Four quadcopter arms meet in a clamp between two flat plates. Each arm has only two M3 screws, 7.4 mm apart, with 0.1 mm of gap round each, so a motor 167 mm out can swing about 4 mm sideways. Design the piece between the roots that stops this.

Measure from the clamp's centre. The roots lie on the 45-degree diagonals and are 6 mm thick, cut from carbon plate that varies by 0.1 mm from sheet to sheet. Their flanks slope 20 degrees to each side of the diagonal and would meet 1.24 mm from the centre. The tip is rounded and ends at 6.4 mm. The straight flank runs from about 8 to 16 mm out.

The plates' edges between the arms lie 15.2 mm from the centre; stay within them. The plates carry the thrust. Side blows come from crashes and have no rated figure. It drops in from above after the arms. We build 10,000 aircraft a year.

The clamp must close on this piece and on the arms at once, so I rout it from the same 6 mm carbon sheet as they are. Plate from another sheet could be 0.1 mm thicker and hold the clamp off the roots.

It is a square of 30.4 mm, flush with the plates' edges, with a notch on each diagonal. The notch flanks follow the roots' 20 degrees and bear on each for about 7.4 mm. That stops the swing far better than two close screws. The notch floor has a 2.4 mm radius and lies almost 0.6 mm clear of the root's tip, so the root seats on its flanks and never on its nose.

What remains is a cross with four lobes. Each is slit 2.3 mm wide and 5.2 mm deep, so that it gives a little where the outlines vary. A 6.5 mm hole goes through the middle and leaves about 2.6 mm of plate to each notch.

The part in build123d (millimetres):

```python
"""Arm spacer. A cross whose four notches bear on both flanks of the wedge-shaped roots and hold them against swivelling; its lobes are slit to give a little."""

from math import radians, tan
from build123d import *

ARM_T = 6
TIP_R = 0.6
CENTRE_HOLE = 6.5
DIAGONAL, KNEE = 45, 18
KNEE_W = 12.2
WEDGE_ANGLE = 20
WEDGE_APEX = KNEE - KNEE_W / 2 / tan(radians(WEDGE_ANGLE))
NOTCH_R = 2.4  # the spacer's notch clears the tip, so that the root slides on its screws until both flanks bear
SPACER_W, SPACER_SLIT_W, SLIT_END = 30.4, 2.3, 10


def outline(corners):
    """A face inside rounded corners, taken anticlockwise."""
    with BuildSketch() as sketch:
        Polygon(*[(x, y) for x, y, _ in corners], align=None)
        for x, y, radius in corners:
            if radius:
                fillet(sketch.vertices().sort_by_distance((x, y, 0))[0], radius)
    return sketch.sketch


mouth = [(WEDGE_APEX + SPACER_W, side * SPACER_W * tan(radians(WEDGE_ANGLE)), 0) for side in (-1, 1)]
with BuildPart() as part:
    with BuildSketch() as sketch:
        Rectangle(SPACER_W, SPACER_W)
        with PolarLocations(0, 4, start_angle=DIAGONAL):
            add(outline([(WEDGE_APEX, 0, NOTCH_R)] + mouth), mode=Mode.SUBTRACT)
        with PolarLocations(SPACER_W / 2, 4):
            SlotOverall(SPACER_W - 2 * SLIT_END, SPACER_SLIT_W, mode=Mode.SUBTRACT)
        fillet(sketch.vertices().group_by(lambda v: max(abs(v.X), abs(v.Y)))[-1], TIP_R)
        Circle(CENTRE_HOLE / 2, mode=Mode.SUBTRACT)
    extrude(amount=ARM_T)

result = part.part
```
